Three of these parts hold a fuse switch on its flat busbars, 12 to 30 mm wide and 5 or 10 mm thick: each reaches over and behind a bar, and an M10 screw draws it forward with about 5 kN (10 Nm), so that the bar is pinched against a copper foot. From the top edge of the bar's front face, the screw's axis is 4 mm down, the foot (25 mm wide), a plate and a washer stack 9.9 mm forward inside the part, and a floor lies 24.5 mm forward, which must be cleared with a 5 mm bar. It slides in a plastic cap, 35.6 mm wide inside, open from 10.3 mm above the edge to 9.3 mm below it behind the bar and 14.4 mm below in front, whose round-cornered back wall, 18.5 mm behind the bar's face, stops it at a gap of 10.5 mm; 60,000 a year.

The claw is one blank of 4.76 mm steel folded into a U: a tapped web in front and two toothed cheeks, 25.6 mm apart, which let the foot pass between them.

Over the bar each cheek is a spine 9.9 mm high. It carries 2.5 kN at a lever of 9.25 mm, so the stress is 2,500 x 9.25 / 77.8 + 2,500 / 47.1 = 350 MPa. Mild steel S235 would yield, so I use C45, quenched and tempered after tapping. A progressive die suits 60,000 a year.

The teeth reach 9.2 mm below the bar's top edge, which also holds a 12 mm bar. The legs behind the bar are 8 mm thick, all that the cap leaves at full opening (18.5 - 10.5), and their corners are cut off to clear its rounding. The throat is 11.2 mm deep, so a 10 mm bar has 1.2 mm to spare. Radii of 1.5 mm relieve its inner corners. The web gives the M10 thread about three turns.

The part in build123d (millimetres):

```python
"""Busbar claw."""

from build123d import *

ADD = Mode.ADD
CUT = Mode.SUBTRACT
DRAFT = 0.6
BAR_T = 5
CLAW_T, CLAW_R, CLAW_IN, CLAW_WEB, CLAW_LEG, CLAW_RELIEF = 4.76, 7.7, 25.6, 18.8, 8, 1.5
CLAW_Y, CLAW_TIP, CLAW_SCREW, CLAW_THROAT = (-14, 10.2), -9.2, -4, 6.2
CLAMP_D = 10


def posts(places, d, zs, mode=ADD, draft=DRAFT):
    """Drafted round bosses or holes along z."""
    feet = [Face(Wire.make_circle(d / 2, Plane((x, y, zs[0]), z_dir=(0, 0, zs[1] - zs[0])))) for x, y in places]
    return extrude(feet, abs(zs[1] - zs[0]), taper=draft, mode=mode)


def outline(*corners):
    """A face through corners; four numbers are an arc, through the first two to the last two."""
    edges, here = [], corners[0]
    for to in (*corners[1:], corners[0]):
        edges.append(Edge.make_line(here, to) if len(to) == 2 else Edge.make_three_point_arc(here, to[:2], to[2:]))
        here = to[-2:]
    face = Face(Wire(edges))
    return face if face.normal_at().Z > 0 else -face


def across(profile, xs, mode=ADD):
    """A side profile (z, y) extruded from one x to another."""
    return extrude(Plane.ZY.offset(-xs[0]) * profile, abs(xs[1] - xs[0]), dir=(1 if xs[1] > xs[0] else -1, 0, 0), mode=mode)


def strip(run, t, r):
    """The edge view of bent strip: run lists (straight, bend after it), from the origin along x, with the metal on its left."""
    here, right, left = Location(), [(0, 0)], []
    at = lambda place, y: tuple((place * Pos(0, y)).position)[:2]
    for length, angle in run:
        left.append(at(here, t))
        here = here * Pos(length, 0)
        right.append(at(here, 0))
        if angle:
            centre = r + t if angle > 0 else -r
            middle, end = (here * Pos(0, centre) * Rot(Z=a) * Pos(0, -centre) for a in (angle / 2, angle))
            right.append(at(middle, 0) + at(end, 0))
            left.append(at(middle, t) + at(here, t))
            here = end
    return outline(*right, at(here, t), *reversed(left))


def claw_cheek(front):
    """A toothed cheek with a rounded throat, in (z, y) from the top edge of the busbar's face."""
    back, spine, r = -BAR_T - CLAW_LEG, 0.3, CLAW_RELIEF
    teeth = [(-BAR_T - dz, CLAW_TIP + 2.5 * n + dy) for n in range(3) for dz, dy in ((0.6, 0), (0, 0.9), (0, 1.5))]
    cheek = outline((front, CLAW_Y[1]), (back + 4, CLAW_Y[1]), (back, CLAW_Y[1] - 4), (back, CLAW_TIP + 2), (back + 2, CLAW_TIP), *teeth,
                    (-BAR_T - r, spine - r, -BAR_T, spine), (CLAW_THROAT, spine), (CLAW_THROAT, CLAW_Y[0]), (front, CLAW_Y[0]))
    return cheek.fillet_2d(r, [cheek.vertices().sort_by_distance((CLAW_THROAT, spine, 0))[0]])


with BuildPart() as claw:
    knee = CLAW_WEB - CLAW_R
    fold = strip([(CLAW_IN / 2 - CLAW_R, 90), (1, 0)], CLAW_T, CLAW_R)
    extrude(Plane((0, CLAW_Y[0], CLAW_WEB + CLAW_T), (1, 0, 0), (0, 1, 0)) * fold, CLAW_Y[1] - CLAW_Y[0])
    across(claw_cheek(knee), (CLAW_IN / 2, CLAW_IN / 2 + CLAW_T))
    mirror(about=Plane.YZ)
    posts([(0, CLAW_SCREW)], CLAMP_D, (CLAW_WEB, CLAW_WEB + CLAW_T), CUT, 0)

result = claw.part
```
